- Job: couples a loose worm wheel to the drive axle of a gas cutting carriage, and frees it so that the carriage can be pushed by hand.
- Datum: the mid-plane of the engaged teeth; distances run away from the wheel.
- Wheel: a ring of 21 square dogs, 26 to 32 mm in diameter, 1.4 mm high.
- Axle: 13.96 mm; its fixed key is 5 mm wide, stands 9 mm from the axis and reaches from 4 to 20 mm.
- Shifting fork: two tines 3 mm thick and 25.6 mm apart, lying from 19 to 22 mm. They only pull away from the wheel, by 2.4 mm.
- Return spring: 22 mm outside, 54 N, bearing at 26 mm.
- Torque: 0.9 N m in work, 25 N m if a road wheel is wedged.
- Greased, inside a closed case; 3,000 a year.

The wedged wheel sets the material. At the key, 25 N m is 25 ÷ 0.007 = 3,570 N on about 11 × 2 mm of flank, or 160 MPa. Tempered 42CrMo4 carries that without a later heat treatment, so the sleeve is turned from tempered bar, its dogs are milled and its keyway is broached.

The 21 dogs match the wheel's ring. Their flanks are square, so torque can't push them apart and the spring only has to drop them in. Each gap is cut 0.1 mm wider than half a pitch so that they find their way. Inside the dogs the face is set back 1.2 mm from the datum, so only the ring meets the wheel.

A 23 mm neck runs from 4 to 22 mm. It clears the tines' 25.6 mm gap and leaves them free on the wheel side, so the fork touches only the rear shoulder. The 4 mm flange behind that shoulder takes the fork on one face and the spring on the other. The bore is 14 mm, a sliding fit.

CAD program (CadQuery, mm):

```python
"""Clutch sleeve.

The axle's axis is z, which runs away from the wheel. The datum, the mid-plane of the engaged teeth, lies at z = DOG_Y = -8.
"""

import math
import cadquery as cq

DOG_Y = -8
TINE_Y = 14
SLEEVE_END = 18
DOG_TEETH, DOG_PLAY, DOG_INNER, DOG_OUTER, DOG_RISE, DOG_RELIEF, DOG_COLLAR = 21, 0.1, 13, 16, 0.7, 1.2, 4


def polar(radius, degrees):
    return cq.Vector(radius * math.cos(math.radians(degrees)), radius * math.sin(math.radians(degrees)))


def groove(radius, floor, z0, z1):
    return [(radius, z0), (floor, z0), (floor, z1), (radius, z1)]


def dog_gap():
    """The corners of the gap between two dogs, whose flanks are radial."""
    inner, outer = DOG_INNER - 0.5, DOG_OUTER + 0.5
    return [polar(r, side * 90 / DOG_TEETH) + cq.Vector(0, side * DOG_PLAY / 2) for r, side in ((outer, 1), (inner, 1), (inner, -1), (outer, -1))]


def face_teeth():
    """The gaps between square dogs on a ring; no torque can push them apart."""
    gap = cq.Workplane("XY", origin=(0, 0, DOG_Y - DOG_RISE)).polyline(dog_gap()).close().extrude(2 * DOG_RISE).val()
    return cq.Workplane("XY").polarArray(0, 180 / DOG_TEETH, 360, DOG_TEETH).eachpoint(lambda location: gap.moved(location))


SLEEVE_FACE, SLEEVE_NECK = DOG_Y + DOG_RELIEF, (DOG_Y + DOG_COLLAR, TINE_Y)
CLUTCH_SLEEVE = [(7, SLEEVE_FACE + 0.5), (7.5, SLEEVE_FACE), (DOG_INNER, SLEEVE_FACE), (DOG_INNER, DOG_Y - DOG_RISE), (DOG_OUTER, DOG_Y - DOG_RISE),
                 *groove(DOG_OUTER, 11.5, *SLEEVE_NECK), (DOG_OUTER, SLEEVE_END - 0.5), (DOG_OUTER - 0.5, SLEEVE_END), (7.5, SLEEVE_END), (7, SLEEVE_END - 0.5)]
SLEEVE_KEYWAY = dict(w=5.1, to=9.3)

keyway = cq.Workplane("XY", origin=(0, 0, DOG_Y)).box(SLEEVE_KEYWAY["to"], SLEEVE_KEYWAY["w"], SLEEVE_END - DOG_Y, centered=(False, True, False))

sleeve = (
    cq.Workplane("XZ")
    .polyline(CLUTCH_SLEEVE)
    .close()
    .revolve(360, (0, 0, 0), (0, 1, 0))
    .cut(face_teeth())
    .cut(keyway)
)

result = sleeve
```
